In each finger drive of a prosthetic hand, a nut on a lead screw pulls a slider. A spring clip must join the two, part them under overload and join them again when pushed together. 48 a year.

Datum: the screw's axis at the slider's lower end; x across, y backward, z along the screw.
- Slider: 10 mm wide, y -10 to 5, 13 mm long. Its two front corners are bevelled by 3 mm at 45 degrees over the whole length, which leaves room for the clip's bends. Two slots, open at the sides, run from front to back at z 9.7 to 11.4, with 5 mm of plastic between them.
- Nut: a neck 5.8 mm across at the slots, then a barb 6.8 mm across. The pulling flank stands at 55 degrees to the axis, the entry flank at 20. Both are greased.
- The motor pulls with up to 68 N, which must hold. It should let go near 100 N.
- It must snap back on with less than 55 N.
- The clip must stay on the slider when the nut is out.

Two straight legs in the slots can grip the nut's neck from both sides, and one bent wire gives both legs and their spring. I use 1.6 mm music wire, which fills the 1.7 mm slots with little play.

The legs are 12 mm long and toe in by 5 degrees behind the nut, which keeps the clip on the slider. The bow that joins them is folded down onto the slider's front, where it adds only the wire's thickness.

The force comes from bending the bow 9.5 degrees further closed than it sits. I estimate 21 N a leg at the moment when the wire leaves the flank. With friction of 0.12, the pull is then 2 x 21 / (cot 61.8 - 0.12) = 101 N, half as much again as the motor gives. On the shallow entry flank about 31 N should be enough to snap it on.

Friction shifts these figures, so each clip is tripped ten times and its bow then set on a spring balance.

CAD program (CadQuery, mm):

```python
"""Release clip."""

import math
import cadquery as cq

SLIDER_Y = (-10, 5)
NUT_NECK_D = 5.8
RELEASE_WIRE = 1.6
RELEASE_Z = 10.6
RELEASE_LEG, RELEASE_BEND_R, RELEASE_SHANK, RELEASE_TOE = 12, 3.2, 2.4, 5  # the legs toe in behind the nut, which keeps the clip on


def plus(a, b, k=1):
    return tuple(p + k * q for p, q in zip(a, b))


def polar(radius, angle):
    return (radius * math.cos(math.radians(angle)), radius * math.sin(math.radians(angle)))


RELEASE_BOW_Y = SLIDER_Y[0] - RELEASE_WIRE / 2
RELEASE_WAY = (*polar(1, 90 + RELEASE_TOE), 0)  # along a leg, toward its tip
RELEASE_BOW_R = ((NUT_NECK_D + RELEASE_WIRE) / 2 + RELEASE_BOW_Y * RELEASE_WAY[0]) / RELEASE_WAY[1]
RELEASE_TIP = plus((RELEASE_BOW_R, RELEASE_BOW_Y, RELEASE_Z), RELEASE_WAY, RELEASE_BEND_R + RELEASE_LEG)

knee = plus(RELEASE_TIP, RELEASE_WAY, -RELEASE_LEG)
top, foot = ((RELEASE_BOW_R, RELEASE_BOW_Y, RELEASE_Z - RELEASE_BEND_R - drop) for drop in (0, RELEASE_SHANK))
path = cq.Wire.assembleEdges(
    [
        cq.Edge.makeLine(cq.Vector(*RELEASE_TIP), cq.Vector(*knee)),
        cq.Edge.makeTangentArc(cq.Vector(*knee), cq.Vector(*RELEASE_WAY) * -1, cq.Vector(*top)),
        cq.Edge.makeLine(cq.Vector(*top), cq.Vector(*foot)),
        cq.Edge.makeTangentArc(
            cq.Vector(*foot), cq.Vector(0, 0, -1), cq.Vector(0, RELEASE_BOW_Y, foot[2] - RELEASE_BOW_R)
        ),
    ]
)
half = (
    cq.Workplane(cq.Plane(origin=RELEASE_TIP, normal=RELEASE_WAY))
    .circle(RELEASE_WIRE / 2)
    .sweep(cq.Workplane(obj=path))
)
clip = half.union(half.mirror("YZ"), clean=False)

result = clip
```
